Behind a drone's left rotor, the rear of the wing drops out of the downwash. This is the outer of two lengths on one shaft. Datum: x outward from the centre line, y aft, z from the floor.

- Fills x 381, where it meets the inner length, to the fixed rib at x 605.
- Turns from 0 to 90 degrees, trailing edge down, about y 243, z 449.
- Shaft: 10 mm tube right through, bonded; up to 3 N m.
- Continues the wing's surface. At x 381: z 473 and 434 at y 198, z 464 and 437 at y 243, trailing edge y 331, z 444. The trailing edge moves forward to y 312 at x 603.
- The fixed wing ahead ends in a hollow arc of 47 mm radius about the flap's axis.
- As light as possible.
- 40 a year, for this hand.

The front is an arc of 45 mm radius about the hinge, so the flap never comes nearer than 2 mm to the fixed wing. The arc spans only 40 to 50 degrees: past that turn it has risen clear of the fixed wing, and at 90 degrees a slot of about 30 mm is open between the two. Behind it the flap follows the wing's own section. At the outer end it stops at x 603, which leaves 2 mm to the rib.

A closed, tapering, hollow shape in forty a year points to sintered PA12. The walls are 0.85 mm, with a 2 mm rib at each end and one in the middle to hold the section.

The shaft passes through 10.2 mm holes and is glued in those three ribs only. Their bond area is 3 × π × 10 × 2 = 188 mm². If all 3 N m came into this flap, the glue would see 3,000 / 5 / 188 = 3.2 MPa, which epoxy carries.

Loose powder has to leave both chambers. A 17 mm hole goes through the middle rib and another through the inner end, where the neighbouring length hides it.

CAD program (build123d, mm):

```python
"""Left outer flap."""

import functools
import math
from bisect import bisect
from build123d import *

WING_FOIL = [(0, 0, 0), (0.5, 1.3, -1), (2, 2.8, -2), (5, 4.6, -2.9), (10, 6.6, -3.6), (18, 8.6, -4), (28, 9.9, -4), (40, 10.2, -3.6),
             (52, 9.5, -3.1), (64, 7.8, -2.4), (76, 5.3, -1.6), (88, 2.65, -0.8), (100, 0, 0)]
SKIN = 0.9
CHORD_Z, ROOT_LEAD, ROOT_TRAIL = 444, -8, 331
LEAD_SWEEP = 2.1
TRAIL_SWEEP = -5
ROOT_X = 140
NACELLE_X = 381
PANEL_X = 605
SIDE_GAP = 2
FLAP_Y, FLAP_Z, FLAP_NOSE, FLAP_TUBE = 243, 449, 45, 10
PRINT_WALL = 0.85
END_RIB = 2
C, LOW, HIGH = Align.CENTER, Align.MIN, Align.MAX
DOWN = (C, C, HIGH)
CUT, KEEP = Mode.SUBTRACT, Mode.INTERSECT


def tan(degrees):
    return math.tan(math.radians(degrees))


def between(rows, where):
    """A table's columns at any value of its first one, on curves that never overshoot the rows."""
    k = min(max(bisect([r[0] for r in rows], where) - 1, 0), len(rows) - 2)
    width = rows[k + 1][0] - rows[k][0]
    t = (where - rows[k][0]) / width

    def slope(i, column):
        near = [(b[column] - a[column]) / (b[0] - a[0]) for a, b in zip(rows[max(i - 1, 0):i + 1], rows[max(i - 1, 0) + 1:i + 2])]
        return 2 * near[0] * near[-1] / (near[0] + near[-1]) if near[0] * near[-1] > 0 else 0

    return [(1 + 2 * t) * (1 - t) ** 2 * rows[k][c] + t * (1 - t) ** 2 * width * slope(k, c) + t * t * (3 - 2 * t) * rows[k + 1][c] + t * t * (t - 1) * width * slope(k + 1, c)
            for c in range(1, len(rows[0]))]


def at(point, way=(0, 0, 1), side=None):
    """A place whose z points along way, and its x along side."""
    return Plane(origin=point, x_dir=side, z_dir=way).location


def closed(*parts):
    """A wire through edges and points, joined by straight lines."""
    ends = [(p @ 0, p @ 1) if isinstance(p, Edge) else (Vector(p), Vector(p)) for p in parts]
    edges = []
    for part, (_, end), (start, _) in zip(parts, ends, ends[1:] + ends[:1]):
        edges += [part] * isinstance(part, Edge) + ([Edge.make_line(end, start)] if (end - start).length > 1e-6 else [])
    return Wire(edges)


def curve(points, first, last):
    return Edge.make_spline(points, [first, last], parameters=list(range(len(points))), scale=False)


def foil_sides(table, lead, trail, grow, short=0):
    """Upper and lower side as (y, z), nose to tail: grow outside the skin's inner face, and ending short of the trailing edge."""
    chord, sides = trail - lead - 2 * SKIN, []
    last = 100 - 100 * max(short - SKIN, 0) / chord
    rooted = [(math.sqrt(r[0]), *r[1:]) for r in table]
    stations = [s if s <= 40 else 40 + (s - 40) * (last - 40) / 60 for s, _, _ in table]
    for column, way in ((0, 1), (1, -1)):
        def spot(s):
            return Vector(lead + SKIN + chord * s / 100, chord * between(rooted, math.sqrt(s))[column] / 100)

        along = [Vector(0, way)] + [(spot(s + 0.05) - spot(s - 0.05)).normalized() for s in stations[1:]]
        points = [spot(s) + Vector(-t.Y, t.X) * way * grow for s, t in zip(stations, along)]
        if grow > 0 and not short:
            points[-1] += along[-1] * (trail - points[-1].X)
        sides.append([(p.X, p.Y) for p in points])
    return sides


def foil_edge(x, side, backward=False):
    points = [Vector(x, y, z) for y, z in side]
    nose, tail = Vector(0, 0, points[1].Z - points[0].Z), points[-1] - points[-2]
    return curve(points[::-1], -tail, -nose) if backward else curve(points, nose, tail)


def foil_wire(x, sides):
    return closed(foil_edge(x, sides[0]), foil_edge(x, sides[1], True))


def wing_edges(x):
    out = max(x - NACELLE_X, 0)
    return ROOT_LEAD + out * tan(LEAD_SWEEP), ROOT_TRAIL + out * tan(TRAIL_SWEEP)


def wing_sides(x, grow=SKIN, short=0, lift=0):
    return [[(y, z + lift) for y, z in side] for side in foil_sides(WING_FOIL, *wing_edges(x), grow, short)]


def inner_wing(start, end, grow=SKIN, short=0):
    return Solid.make_loft([foil_wire(x, wing_sides(x, grow, short, CHORD_Z)) for x in (start, end)], True)


def bore(places, diameter, depth, mode=CUT):
    """Holes, or with Mode.ADD bosses, down the z of each place."""
    with Locations(*places):
        Cylinder(diameter / 2, depth, align=DOWN, mode=mode)


OUTBOARD = (1, 0, 0)
DOWNWARD = (0, 0, -1)


def along_x(x, y=0, z=0):
    """A place whose z points outboard and whose y points aft."""
    return at((x, y, z), OUTBOARD, DOWNWARD)


def across_span(zone):
    return Solid.extrude(Plane.YZ * zone.face(), (PANEL_X + 50, 0, 0))


def flap_zone(inside=0):
    with BuildSketch() as zone:
        with Locations((FLAP_Y, FLAP_Z)):
            Circle(FLAP_NOSE - inside)
            Rectangle(120, 100, align=(LOW, C))
    return zone.sketch


@functools.cache
def flap(outer):
    start, end = (NACELLE_X, PANEL_X - SIDE_GAP) if outer else (ROOT_X + SIDE_GAP, NACELLE_X)
    middle = (start + end) / 2
    with BuildPart() as piece:
        add(inner_wing(start, end))
        add(across_span(flap_zone()), mode=KEEP)
        for bay in ((start + END_RIB, middle - 1), (middle + 1, end - END_RIB)):
            add(inner_wing(*bay, SKIN - PRINT_WALL, 8) & across_span(flap_zone(PRINT_WALL)), mode=CUT)
        bore([along_x(end + 1, FLAP_Y, FLAP_Z)], FLAP_TUBE + 0.2, end - start + 2)
        bore([along_x(x + 5, FLAP_Y - 24, FLAP_Z + 2) for x in (middle, NACELLE_X)], 17, 10)
    return piece.part


result = flap(True)
```
